This is the live electrode of a small ion source: 300 V, about 780 °C, in vacuum, 200 a year. It must pass a magnetic field undisturbed and open towards a 20.3 mm beam opening above. Angles are anticlockwise from above.

Three alumina tubes, 6.35 mm across and 10.2 mm long, space it 2 to 3 mm below an earthed plate that takes 1.8 mm of each. They stand 18.2 mm out at 110°, 230° and 350°, with earthed 2.85 mm screws in their 3 mm bores. An alumina washer, 28 × 22 × 1.5 mm, carries it from below and must not be bridged by sputtered metal; the washer sinks 0.3 mm into an earthed disc of 44.2 mm with a 1.2 mm top chamfer. At 300°, 18.2 mm out, a contact with a collar 4.8 mm across and 4.3 mm long is drawn up by a 4-40 × 1/8 inch cap screw, which needs over 2 mm of thread. Post sleeves of 5 mm stand 27.2 mm out. Keep 0.5 mm from earthed metal.

Non-magnetic 304 leaves the field alone and stands the vacuum and heat. The body is turned from bar, with its washer seat and shading groove, and the pockets and contact seat are milled.

A cone opens from a 10.2 mm throat to 17.8 mm, at about 60°. Pockets 5.8 mm deep hide most of each tube and leave a 2.6 mm gap to the plate above. Below them, 5 mm holes keep the bare screws 1.08 mm away, or 0.77 mm with the anode pushed aside.

The washer sits in a 0.4 mm seat, which puts the earthed disc 0.8 mm below. A groove 0.7 mm deep starts 0.9 mm inside the washer's bore and shades its edge. A rim of 45 mm bore hangs 1.3 mm down to screen the gap, 0.78 mm from the disc's chamfer. The outside, 46.7 mm, stays 1.35 mm off the sleeves.

The contact's seat is 4.5 mm deep, so the collar lies wholly inside. The 0.9 mm web above it lets the short screw enter 2.28 mm.

CAD program (OpenSCAD, mm):

```openscad
// Anode.

$fn = 192;
eps = 0.01;

STACK_R = 18.2;
STACK_ANGLE = 110;
STACK_COUNT = 3;
KEY_ANGLE = 300;  // anode contact
POCKET_D = 6.8;
RING_D = 28;
RING_SEAT_D = RING_D + 0.2;
ANODE_D = 46.7;
ANODE_T = 7.6;
RIM_BORE = 45;  // screens the gap to the earthed disc below
RIM_H = 1.3;
ANODE_SEAT = 0.4;  // for the alumina washer
CONE_D = 17.8;
THROAT_D = 10.2;
THROAT_L = 1;
SHADE_R = 11.6;  // keeps sputtered metal from bridging that washer
SHADE_W = 3;
SHADE_DEPTH = 0.7;
ANODE_POCKET = 5.8;
STANDOFF_HOLE = 5;  // stays 0.75 clear of the earthed stack screws, wherever the anode floats
HEAD_SEAT_D = 5;
HEAD_SEAT_DEPTH = 2.2;
COLLAR_SEAT_D = 4.9;
COLLAR_SEAT_DEPTH = 4.5;
WEB_HOLE = 3.2;

// Annular groove cut upwards from the bottom face
module groove(r_outer, r_inner, depth) {
    translate([0, 0, -eps])
        linear_extrude(depth + eps)
            difference() {
                circle(r_outer);
                circle(r_inner);
            }
}

// Through hole with a counterbore from the top face
module cbore_hole(d, cbore_d, cbore_depth) {
    translate([0, 0, -eps])
        cylinder(d = d, h = ANODE_T + 2 * eps);
    translate([0, 0, ANODE_T - cbore_depth])
        cylinder(d = cbore_d, h = cbore_depth + eps);
}

module shade() {
    groove(SHADE_R + SHADE_W / 2, SHADE_R - SHADE_W / 2, SHADE_DEPTH);
}

module seat() {
    groove(RING_SEAT_D / 2, RING_SEAT_D / 2 - SHADE_W, ANODE_SEAT);
}

module anode() {
    difference() {
        rotate_extrude()
            polygon([
                [THROAT_D / 2, 0], [RIM_BORE / 2, 0], [RIM_BORE / 2, -RIM_H], [ANODE_D / 2, -RIM_H],
                [ANODE_D / 2, ANODE_T], [CONE_D / 2, ANODE_T], [THROAT_D / 2, THROAT_L],
            ]);

        shade();
        seat();

        for (i = [0 : STACK_COUNT - 1])
            rotate(STACK_ANGLE + i * 360 / STACK_COUNT)
                translate([STACK_R, 0, 0])
                    cbore_hole(STANDOFF_HOLE, POCKET_D, ANODE_POCKET);

        rotate(KEY_ANGLE)
            translate([STACK_R, 0, 0]) {
                cbore_hole(WEB_HOLE, HEAD_SEAT_D, HEAD_SEAT_DEPTH);
                translate([0, 0, -eps])
                    cylinder(d = COLLAR_SEAT_D, h = COLLAR_SEAT_DEPTH + eps);
            }
    }
}

anode();
```
